The last part of a small four-axis robot: users bolt their tools to it, and it turns them.

Datum: the tool face; heights are measured upward.
- Tool side to ISO 9409-1-31.5-4-M5: pilot 40 h8, recess 20 H7, pin hole 5 H7 on the 31.5 mm circle.
- The platform's underside is at 16, with a 19.5 mm opening.
- Two bearings of 10 mm bore with a spacer; their inner rings fill 17.54 to 35.46. A 1 mm washer and a nut M10 × 0.75, 5 mm high, follow.
- A universal joint drives it: hub bore 8 mm, starting at 41.46, cross-drilled 2 mm at 45.96.
- A 4 mm gauge pin must lock it to a hole in the platform, 14.5 mm from the axis.
- Load 0.5 kg with the tool; torque 1.7 N m at peak.
- Tools are changed often.
- 12 a year.

Tools come and go on this face, so it should neither rust nor lose its threads; I choose 303 stainless. Flange and stem are one turned piece: stem and thread first on the bar, then pilot and recess together, true to the stem. A separate stem would add a joint and its run-out.

The pilot is 39.99 mm and 4 mm high, the recess 4.2 mm deep. Behind the pilot the flange widens to 45 mm and is 7 mm thick in all, which gives the M5 threads their length. A 20 mm hub rises to 15 mm. It stops 1 mm below the platform and covers its 19.5 mm opening.

A 13 mm shoulder carries the lower inner ring. The 10 mm journal ends in the nut's thread, and a 7.99 mm stub enters the joint. A 2 mm cross pin drives it with 1.7 / 0.008 = 213 N on each side. The gauge hole lies opposite the tool's pin hole.

The part in FreeCAD (millimetres):

```python
"""Tool flange."""

import math
import FreeCAD as App
import Part
from FreeCAD import Vector

LEAD = 0.5
CLOSE_PLAY = 0.01
SPINDLE_PRELOAD = 0.08
ZERO_PIN_D = 4  # a gauge pin through two reamed holes holds an axis while its encoder is zeroed
HUB_LOW = -17
SPINDLE_BEARING = (10, 22, 6)
SPINDLE_GAP = 6
LIP_T = 1.5
SEAT_LOW = HUB_LOW + LIP_T
SEAT_HIGH = SEAT_LOW + 2 * SPINDLE_BEARING[2] + SPINDLE_GAP
FLANGE_D, FLANGE_T, FLANGE_DROP, FLANGE_HUB, FLANGE_HUB_H = 45, 7, 33, 20, 8
TOOL_PCD, TOOL_PILOT, TOOL_PILOT_H, TOOL_RECESS, TOOL_RECESS_H, TOOL_PIN = 31.5, 40, 4, 20, 4.2, 5  # ISO 9409-1-31.5-4-M5: pilot h8, recess and pin hole H7
J4_ZERO_AT = 14.5
SPINDLE_SHOULDER = 13
SPINDLE_SPACER_L = 1
SPINDLE_NUT_H = 5
SPINDLE_NUT_AT = SEAT_HIGH - SPINDLE_PRELOAD / 2 + SPINDLE_SPACER_L
YOKE_L = 17
YOKE_SEAT = 8.5
YOKE_BORES = (8, 6)
PIN_D = 2
YOKE_PIN_AT = 12.5
LOWER_JOINT_AT = SPINDLE_NUT_AT + SPINDLE_NUT_H + YOKE_L


def half_section(points):
    """Half of a turned piece, as (diameter, z)."""
    corners = [Vector(d / 2, 0, z) for d, z in points]
    return Part.Face(Part.makePolygon(corners + corners[:1]))


def cross_holes(d, *heights):
    """Right through, along y."""
    return [Part.makeCylinder(d / 2, FLANGE_D, Vector(0, -FLANGE_D / 2, z), Vector(0, 1, 0)) for z in heights]


def flange_hole(d, x, y):
    return Part.makeCylinder(d / 2, FLANGE_T + 2, Vector(x, y, -FLANGE_DROP - 1))


def ring(count, pcd, start=0):
    return [(pcd / 2 * math.cos(math.radians(start + 360 * k / count)), pcd / 2 * math.sin(math.radians(start + 360 * k / count))) for k in range(count)]


def solid_profile(points):
    return [(0, points[0][1]), *points, (0, points[-1][1])]


SPINDLE_TIP, SPINDLE_PIN_AT = LOWER_JOINT_AT - YOKE_SEAT, LOWER_JOINT_AT - YOKE_PIN_AT
SPINDLE_THREAD = (SPINDLE_NUT_AT - SPINDLE_SPACER_L, SPINDLE_NUT_AT + SPINDLE_NUT_H)
STUB_D = YOKE_BORES[0] - CLOSE_PLAY


def flange_profiles():
    """Recess, pilot and stem; the tool face is z = -33, so a height in the brief is z + 33."""
    face, pilot, journal, shoulder = -FLANGE_DROP, TOOL_PILOT - CLOSE_PLAY, SPINDLE_BEARING[0], SEAT_LOW + SPINDLE_PRELOAD / 2
    rim, back = face + TOOL_PILOT_H, face + FLANGE_T
    return ([(TOOL_RECESS, face + TOOL_RECESS_H), (TOOL_RECESS, face + LEAD), (TOOL_RECESS + 2 * LEAD, face)],
            [(pilot - 2 * LEAD, face), (pilot, face + LEAD), (pilot, rim), (FLANGE_D, rim)],
            [(FLANGE_D, back - LEAD), (FLANGE_D - 2 * LEAD, back), (FLANGE_HUB, back), (FLANGE_HUB, back + FLANGE_HUB_H), (SPINDLE_SHOULDER, back + FLANGE_HUB_H),
             (SPINDLE_SHOULDER, shoulder), (journal, shoulder), (journal, SPINDLE_THREAD[1] - LEAD), (journal - 2 * LEAD, SPINDLE_THREAD[1]), (STUB_D, SPINDLE_THREAD[1]),
             (STUB_D, SPINDLE_TIP - LEAD), (STUB_D - 2 * LEAD, SPINDLE_TIP)])


flange = half_section(solid_profile(sum(flange_profiles(), []))).revolve(Vector(0, 0, 0), Vector(0, 0, 1), 360)
holes = [flange_hole(5, x, y) for x, y in ring(4, TOOL_PCD, 45)]
holes.append(flange_hole(TOOL_PIN, TOOL_PCD / 2, 0))
holes.append(flange_hole(ZERO_PIN_D, -J4_ZERO_AT, 0))
holes += cross_holes(PIN_D, SPINDLE_PIN_AT)

result = flange.cut(holes)
Part.show(result)
```
